A robot's turret carries a swinging stop under a lug. At the end of the turn, the stop hits a fixed pin. We need the pivot on which it swings, 1,200 a year.

Heights count downward from the lug's face.
- The lug has a 32 mm bore, 31 mm deep, with an M12 thread in the middle of its floor.
- The stop is iron, 31 mm thick, with a 36 mm bore. It hangs 1 mm below the lug, swings 42° either way by hand force and must not drop off.
- The drive's peak torque puts about 40 kN across the pivot, centred 16.5 mm down. A crash can double that.
- At the end of the turn, a steel pad passes 39 mm down. Nothing may touch it, screw heads included.
- The hall is dusty.

The pivot is a short cantilever. At 40 kN, the bending moment at the lug's face is 40 x 16.5 = 660 N m. A 32 mm spigot with a 13.5 mm screw hole has a modulus of about 3,110 mm³, which gives 212 MPa, and 424 MPa in a crash. Plain carbon steel would yield in a crash, so I turn the bush from quenched and tempered 42CrMo4.

The spigot is 31.97 mm and 30 mm long, so it stops 1 mm short of the socket's floor and the shoulder seats on the lug. The journal is 35.9 mm, which leaves 0.1 mm of play for free swinging in dust. A 44 mm collar starts at 32.5 mm, just below the stop, and keeps it from dropping.

The bush ends at 35.5 mm. A 12 mm high screw head on top would hit the pad, so it sinks into a 20 mm counterbore, 13 mm deep.

CAD program (CadQuery, mm):

```python
"""Swing bush."""

import cadquery as cq

LEAD_IN = 0.5
SLIP = 0.03

SWING_T = 31
SWING_BORE = 36
SWING_SOCKET_D, SWING_SOCKET_HEIGHT, SWING_SINK = 32, 31, 13
SWING_END = SWING_T + 4.5

bottom = 1 - SWING_SOCKET_HEIGHT
shank = (SWING_SOCKET_D - SLIP) / 2
body = (SWING_BORE - 0.1) / 2
flange = (SWING_BORE + 8) / 2
flange_z = SWING_END - 3
bore = 13.5 / 2
sink = 20 / 2
sink_z = SWING_END - SWING_SINK

# Half section (radius, z), with a lead-in on each square outside corner
section = [
    (shank - LEAD_IN, bottom),
    (shank, bottom + LEAD_IN),
    (shank, 0),
    (body - LEAD_IN, 0),
    (body, LEAD_IN),
    (body, flange_z),
    (flange - LEAD_IN, flange_z),
    (flange, flange_z + LEAD_IN),
    (flange, SWING_END - LEAD_IN),
    (flange - LEAD_IN, SWING_END),
    (sink + LEAD_IN, SWING_END),
    (sink, SWING_END - LEAD_IN),
    (sink, sink_z),
    (bore + LEAD_IN, sink_z),
    (bore, sink_z - LEAD_IN),
    (bore, bottom + LEAD_IN),
    (bore + LEAD_IN, bottom),
]

result = cq.Workplane("XZ").polyline(section).close().revolve(360, (0, 0, 0), (0, 1, 0))
```
